Two thin-section bearings, 50 × 65 × 7 mm, carry a wheel hub on a fixed 49.98 mm nose. This part keeps their inner rings 12 mm apart. The inner rings are 55.25 mm outside, and the outer rings, which turn with the hub, begin at 55.85 mm. Between the bearings the hub's bore is 61 mm and also turns. The hub is pushed onto the nose with bearings and spacer already inside, so the spacer must not drop out of line while it is out of sight. Three M4 screws clamp the stack with up to 12 kN. The space is greased and sealed. 600 a year.

A plain ring would hold the distance but could sag inside the hub and catch the nose. The sleeve therefore has a 60.4 mm collar in its middle, 0.3 mm clear of the hub's bore all round. That keeps the 50.2 mm bore near enough to centre for its 0.5 mm chamfer to find the nose. Once on the nose, the sleeve can shift by only 0.11 mm, so the collar cannot touch the turning hub.

Both ends step down to 54 mm, so they press on the inner rings and stay 0.9 mm clear of the outer ones. After the chamfers each end bears between 51.2 and 53 mm, about 147 mm². The full 12 kN gives 82 MPa, well within 6061-T6. It is turned from tube, which wastes little metal on a part with a 1.9 mm wall at its ends. The collar is 8 mm wide, which leaves 2 mm to each bearing.

CAD program (CadQuery, mm):

```python
"""Bearing sleeve. Between the wheel bearings' inner rings; its collar centres it while the hub goes on."""

import cadquery as cq

BEARING_SLEEVE = [(54, 20, 22), (60.4, 22, 30), (54, 30, 32)], [(50.2, 20, 32)]
c = 0.5  # lead-in chamfer on each edge that stands out

outer, inner = BEARING_SLEEVE
sleeve_d, collar_d, bore_d = outer[0][0], outer[1][0], inner[0][0]
z0, z1 = inner[0][1:]
collar_z0, collar_z1 = outer[1][1:]

collar = (
    cq.Workplane("XY", origin=(0, 0, collar_z0))
    .circle(collar_d / 2)
    .extrude(collar_z1 - collar_z0)
    .faces("<Z or >Z")
    .edges()
    .chamfer(c)
)

result = (
    cq.Workplane("XY", origin=(0, 0, z0))
    .circle(sleeve_d / 2)
    .extrude(z1 - z0)
    .faces("<Z or >Z")
    .edges()
    .chamfer(c)
    .union(collar)
    .faces(">Z")
    .workplane(origin=(0, 0, z1))
    .hole(bore_d)
    .edges(cq.selectors.RadiusNthSelector(0))
    .chamfer(c)
)
```
